- One of a pair that carries an 11.7 kg electric motor on its baseplate; 40,000 a year. The same piece serves left and right.
- Datum: base plane z = 0; x = 0 at the foot's middle, along the shaft; y outward from the shaft axis, which must lie 79.5 to 80 mm high.
- Baseplate: 10 mm holes at x = ±50, y = 62.5.
- Housing: two flat seats, 17.5 mm long, from y = 35 to 52, 61 mm below the axis, with M6 threads at x = ±21, y = 44.
- The housing's fins fill the space inside y = 32. Beyond y = 52 its bosses begin at z = 27.5.
- Belt pull from the worst side, worked down to one foot: 540 N up or down at the front base hole, 220 N the other way at the rear; 1,160 and 820 N at the housing's threads.
- Indoors and out, sometimes hosed down.

The axis height comes from two faces, so sole and saddle seat are both milled, 18.8 mm apart: 18.8 + 61 = 79.8 mm, inside the band. The rest can stay as cast, and A380 die casting suits 40,000 a year.

A raised saddle bridges from the base holes to the housing's seats further in. It is hollow below, with a rib between the screws. The M6 screws go in from underneath through a 6 mm floor, and their heads stay above the base.

The plate is 9 mm thick. From the saddle's end to the base hole is 15 mm, so 540 N bends it with 8.1 N m. On 33.5 x 9 mm that is 18 MPa, little for this alloy, and gussets stiffen the corner further.

The sole is relieved by 1.5 mm over its middle 62 mm, so the foot rests on its two ends, at the bolts, and doesn't rock on an uneven plate. The piece is symmetrical about x = 0, so a half turn makes the other side's foot.

CAD program (CadQuery, mm):

```python
"""Foot."""

from math import radians, tan
import cadquery as cq

AXIS_H = 79.8  # 80 +0/-0.5
FOOT_ACROSS = 125
FOOT_ALONG = 100
FOOT_HOLE = 10
DRAFT, STOCK = 1.5, 0.5
SLOPE = tan(radians(DRAFT))
CLEAR = {4: 4.5, 5: 5.8, 6: 6.6}
BOSS_PITCH = 42
BOSS_FACE = 61
BOSS_EDGE = 52
BOSS_HOLE = 44
FOOT_L, FOOT_T, FOOT_IN, FOOT_OUT, RELIEF_L, RELIEF_H = 125, 9, 45, 78.5, 62, 1.5
SADDLE_L, SADDLE_IN, SADDLE_SEAT, SADDLE_TOP, SADDLE_FLOOR, FOOT_WALL = 70, 33.5, AXIS_H - BOSS_FACE, 27, 6, 3
SEAT_EDGE, SADDLE_LIP, GUSSET_L, GUSSET_T = BOSS_EDGE + 0.3, BOSS_EDGE + 1, 17, 3


def outline(*corners):
    """A polygon; a third number at a corner is its radius."""
    sketch = cq.Sketch().polygon([corner[:2] for corner in corners + corners[:1]])
    for u, v, *radius in corners:
        if radius:
            sketch.reset().vertices(cq.NearestToPointSelector((u, v, 0))).fillet(*radius)
    return sketch.reset()


def drafted(length, width, root, top):
    """A block that stands from z = root to top, where it measures length x width."""
    grow = (top - root) * SLOPE
    return (
        cq.Workplane("XY", origin=(0, 0, root))
        .rect(length + 2 * grow, width + 2 * grow)
        .extrude(top - root, taper=DRAFT)
    )


def foot_pocket():
    """The saddle is hollow below, with a rib between its screws"""
    lip, wall, under = SADDLE_LIP, FOOT_WALL, SADDLE_SEAT - SADDLE_FLOOR
    profile = outline(
        (SADDLE_IN + wall, -1),
        (FOOT_OUT - wall, -1),
        (FOOT_OUT - wall - 0.5, FOOT_T - 2.5, 2),
        (BOSS_FACE, SADDLE_TOP - wall, 1),
        (lip + wall + 0.5, SADDLE_TOP - wall, 1),
        (lip + wall, under, 1.5),
        (SADDLE_IN + wall + 0.5, under, 1),
    )
    rib = drafted(wall - 0.5, 200, -SADDLE_TOP, 1).rotate((0, 0, 0), (1, 0, 0), 180)
    return (
        cq.Workplane("YZ")
        .placeSketch(profile)
        .extrude(SADDLE_L / 2, both=True)
        .intersect(drafted(SADDLE_L - 2 * wall - 2, 200, -1, SADDLE_TOP))
        .cut(rib)
    )


def foot_casting():
    """The foot on the +y side, its middle at x = 0. The saddle's lip stands beside the housing's bosses."""
    gusset_profile = outline(
        (-SADDLE_L / 2 - GUSSET_L, FOOT_T - 1),
        (SADDLE_L / 2 + GUSSET_L, FOOT_T - 1),
        (SADDLE_L / 2 - 1, SADDLE_SEAT - 1),
        (1 - SADDLE_L / 2, SADDLE_SEAT - 1),
    )
    gussets = (
        cq.Workplane("XZ")
        .placeSketch(gusset_profile)
        .extrude(-FOOT_OUT)
        .intersect(drafted(FOOT_L, GUSSET_T, 0, SADDLE_SEAT).translate((0, FOOT_IN + GUSSET_T - 0.5, 0)))
    )

    saddle_profile = outline(
        (SADDLE_IN, -STOCK),
        (FOOT_OUT - 1, -STOCK),
        (FOOT_OUT - 1.3, FOOT_T - 0.5),
        (BOSS_FACE + 2, SADDLE_TOP, 1.5),
        (SADDLE_LIP + 0.3, SADDLE_TOP, 1),
        (SADDLE_LIP, SADDLE_SEAT + STOCK, 0.8),
        (SADDLE_IN + 0.5, SADDLE_SEAT + STOCK, 1),
    )
    saddle = (
        cq.Workplane("YZ")
        .placeSketch(saddle_profile)
        .extrude(SADDLE_L, both=True)
        .intersect(drafted(SADDLE_L - 1.5, 200, -STOCK, SADDLE_TOP + 1))
    )

    plate = cq.Sketch().rect(FOOT_L, FOOT_OUT - FOOT_IN).vertices().fillet(2).reset()
    return (
        cq.Workplane("XY", origin=(0, (FOOT_IN + FOOT_OUT) / 2, -STOCK))
        .placeSketch(plate)
        .extrude(FOOT_T + STOCK, taper=DRAFT)
        .faces(">Z")
        .edges()
        .fillet(0.6)
        .union(saddle)
        .union(gussets)
        .cut(foot_pocket())
    )


foot = (
    foot_casting()
    .cut(cq.Workplane("XY", origin=(0, 0, -2)).box(200, 200, 2, centered=(True, True, False)))
    .cut(cq.Workplane("XY").box(RELIEF_L, 200, RELIEF_H, centered=(True, True, False)))
    .cut(cq.Workplane("XY", origin=(0, 0, SADDLE_SEAT)).box(200, 2 * SEAT_EDGE, 2, centered=(True, True, False)))
)
for pitch, y, d in ((FOOT_ALONG, FOOT_ACROSS / 2, FOOT_HOLE), (BOSS_PITCH, BOSS_HOLE, CLEAR[6])):
    holes = (
        cq.Workplane("XY")
        .pushPoints([(-pitch / 2, y), (pitch / 2, y)])
        .circle(d / 2)
        .extrude(2 * SADDLE_TOP, both=True)
    )
    foot = foot.cut(holes)

result = foot
```
